Side wall of a magnetic crawler that straddles pipes of 114 mm and up. Datum: midway between the axles, at their height, on the wall's inner face.

- Axle bearings: 28 outside, 8 wide, at y ±80. Each outer ring needs 0.15 of end room; the turning inner ring is 17.1 across.
- Wheels: 68 across, on the same axles; the wall must stay clear of the pipe they roll on.
- End plates: 10 thick, y ±100 to ±110. Their edges have, at y ±105, M4 threads at z 38, 60 and 80, and 4 mm pins standing out 6 at z 52.
- Floor sheet: 3 thick, middle at z 45.9; it reaches 1.5 into the wall and is sealed there.
- Lid: 8 thick, top at z 105; it reaches 4.7 over the wall.
- Load: up to about 800 N a bearing, at the drive's peak.
- Spatter and dust outside. 300 a year.

The wall locates two axles, so the bearing seats and pin holes must agree. I mill it from 10 mm 6061-T6 and cut them in the set-up that cuts the outline. It is then anodised black.

Below, a lobe of radius 31 surrounds each axle, 3 less than the wheel, and an arch rises to z 20 between them. A 114 pipe reaches z 13.5 there.

The seats are 28.01 across and 8.15 deep, which gives the rings their end room. A 23 mm relief goes 0.45 deeper, so the inner ring never rubs; 1.4 mm of wall still closes the outside.

One pin hole is round, 4.02, and locates the wall. The other is a slot with 0.5 of float each way, so the pins' spacing cannot jam it. Six 4.5 holes take the screws. A groove 3.4 wide and 2 deep holds the floor sheet in sealant, and a rebate 5 wide and 8 deep takes the lid flush.

CAD program (CadQuery, mm):

```python
"""Side plate."""

from math import hypot
import cadquery as cq

SIDES = (-1, 1)
CLEAR = {3: 3.4, 4: 4.5, 5: 5.5, 6: 6.6, 8: 9.0}
LEAD_IN = 0.4
AXLE_Y = 80
JOURNAL_D = 12
AXLE_BEARING = (JOURNAL_D, 17.1, 28, 8)  # 6001-2RS: bore, inner ring, outside, width
AXLE_SEAT = AXLE_BEARING[2] + 0.01
SEAT_RELIEF = 23
AXLE_END_PLAY = 0.15  # behind each outer ring, so the side plates never clamp an axle's two bearings against each other
INNER_Y = 100
WALL = 10
BODY_TOP = 105
LOBE_R, ARCH_TOP = 31, 20
LID_T = 8
LID_LEDGE = 5
WALL_TOP = BODY_TOP - LID_T
SIDE_SCREW_Z = (38, 60, 80)
DOWEL_ROOM = 6.5
DOWEL_WAY, DOWEL_FLOAT = 4.02, 0.5  # each plate slips over its two pins with one round hole and one slot
SIDE_DOWEL_Z = 52
CASE_TOP = 44
GASKET_FITTED = 0.4
DECK_T = 3
DECK_GROOVE = (3.4, 2)
DECK_LOW = CASE_TOP + GASKET_FITTED
DECK_Z = DECK_LOW + DECK_T / 2


def arched(lobe_r, top):
    """Side view of the chassis: a lobe round each axle, and an arch that clears a 108 pipe."""
    drop = (AXLE_Y**2 - (lobe_r + ARCH_TOP) ** 2) / (2 * (lobe_r + ARCH_TOP))
    share = (drop + ARCH_TOP) / hypot(AXLE_Y, drop)
    meet, end = (AXLE_Y * share, drop * (share - 1)), AXLE_Y + lobe_r
    return (
        cq.Workplane("YZ")
        .moveTo(-meet[0], meet[1])
        .threePointArc((0, ARCH_TOP), meet)
        .threePointArc((AXLE_Y, -lobe_r), (end, 0))
        .lineTo(end, top)
        .lineTo(-end, top)
        .lineTo(-end, 0)
        .threePointArc((-AXLE_Y, -lobe_r), (-meet[0], meet[1]))
        .close()
    )


def hole(spots, d, depth):
    return cq.Workplane("YZ").pushPoints(spots).circle(d / 2).extrude(depth)


SIDE_SCREWS = [(s * (INNER_Y + WALL / 2), z) for s in SIDES for z in SIDE_SCREW_Z]
front = 1

seats = [(s * AXLE_Y, 0) for s in SIDES]
round_at, slot_at = ((s * (INNER_Y + WALL / 2), SIDE_DOWEL_Z) for s in (front, -front))

plate = arched(LOBE_R, BODY_TOP).extrude(WALL).edges("|X and >Z").fillet(2)
plate = (
    plate.cut(hole(seats, AXLE_SEAT, AXLE_BEARING[3] + AXLE_END_PLAY))  # 6001 seats, H7: the plate slides off its bearings
    .cut(hole(seats, SEAT_RELIEF, AXLE_BEARING[3] + 0.6))  # clears the inner ring
    .cut(hole([round_at], DOWEL_WAY, DOWEL_ROOM))  # locates the plate
)
# lead-in on the seats and the round dowel hole
plate = plate.faces("<X").edges("%CIRCLE").filter(lambda e: e.IsClosed()).chamfer(LEAD_IN)
plate = plate.cut(hole(SIDE_SCREWS, CLEAR[4], WALL))

# a slot toward the round hole, that only keeps the plate from turning
plate = plate.cut(
    cq.Workplane("YZ")
    .center(*slot_at)
    .slot2D(2 * DOWEL_FLOAT + DOWEL_WAY, DOWEL_WAY)
    .extrude(DOWEL_ROOM)
)
plate = plate.cut(
    cq.Workplane("YZ")
    .center(0, (WALL_TOP + BODY_TOP) / 2)
    .rect(2 * (AXLE_Y + LOBE_R), LID_T)
    .extrude(LID_LEDGE)
)
# takes the deck's edge
plate = plate.cut(
    cq.Workplane("YZ")
    .center(0, DECK_Z)
    .slot2D(2 * (INNER_Y + DECK_GROOVE[1]) + DECK_GROOVE[0], DECK_GROOVE[0])
    .extrude(DECK_GROOVE[1])
)

result = plate
```
